- Job: the ground contact of a heavy drone's leg. It should grip, spare the tube's end and stay on.
- Leg: aluminium tube, 25 mm outside with a 1 mm wall, leaning 17° from upright.
- Fixing: two 2.9 x 9.5 mm tapping screws, from opposite sides, into pilots 17 mm above the tube's end.
- Load: 70 N standing, 422 N in a hard landing, with sideways drift.
- Grass, gravel, wet concrete, sun and frost.
- 240 a year.

Sun, frost and wet ground point to EPDM. At 240 a year a small split mould with a core for the tube pays, and it gives the closed sole in one piece.

The bore is 24.4 mm, so the rubber stretches 2.5 % over the 25 mm tube and grips it. The tube enters 40 mm. Two 3.4 mm holes, 27 mm above the ground face, line up with the pilots 17 mm up the tube, because the sole is 10 mm thick. That thickness keeps the tube's cut edge off the ground at 422 N.

Outside it is 32 mm across, which leaves a wall of 3.8 mm. Since the leg leans 17°, the foot lands on its edge, so the edge has a 5 mm radius to spread the contact. The mouth is chamfered 0.8 mm to start it on the tube. Two shallow grooves run round the outside.

The part in build123d (millimetres):

```python
"""Foot."""

from build123d import *

CLEAR = {2.5: 2.9, 3: 3.4, 4: 4.5, 5: 5.5}
FOOT_D, FOOT_H, FOOT_SOLE, FOOT_FILLET, FOOT_SCREW_Z, FOOT_GROOVES = 32, 50, 10, 5, 27, (14, 37)
FOOT_BORE = 24.4


def facing(origin, way):
    """A place whose z points this way."""
    return Plane(origin=origin, z_dir=way).location


def outline(points, radii=0):
    """A polygon; radii is one radius for all its corners, or one for each."""
    radii = radii if isinstance(radii, (list, tuple)) else [radii] * len(points)
    with BuildSketch() as sketch:
        Polygon(*points, align=None)
        for (x, y), radius in zip(points, radii):
            if radius:
                fillet(sketch.vertices().sort_by_distance((x, y, 0))[0], radius)
    face = sketch.sketch.face()
    return face if face.normal_at().Z > 0 else -face


def spun(points, radii=0):
    """A round solid from its (radius, z) profile."""
    with BuildPart() as part:
        revolve(Plane.XZ * outline(points, radii), Axis.Z)
    return part.part


r, bore = FOOT_D / 2, FOOT_BORE / 2
grooves = [p for z in FOOT_GROOVES for p in ((r, z - 4), (r - 1.2, z - 2), (r - 1.2, z + 2), (r, z + 4))]
with BuildPart() as foot:
    add(spun([(0, 0), (r, 0), *grooves, (r, FOOT_H), (bore + 0.8, FOOT_H), (bore, FOOT_H - 0.8), (bore, FOOT_SOLE), (0, FOOT_SOLE)],
             [0, FOOT_FILLET] + [0] * 8 + [1.5, 0, 0, 0, 0]))
    with Locations(facing((0, 0, FOOT_SCREW_Z), (1, 0, 0))):
        Hole(CLEAR[3] / 2)

result = foot.part
```
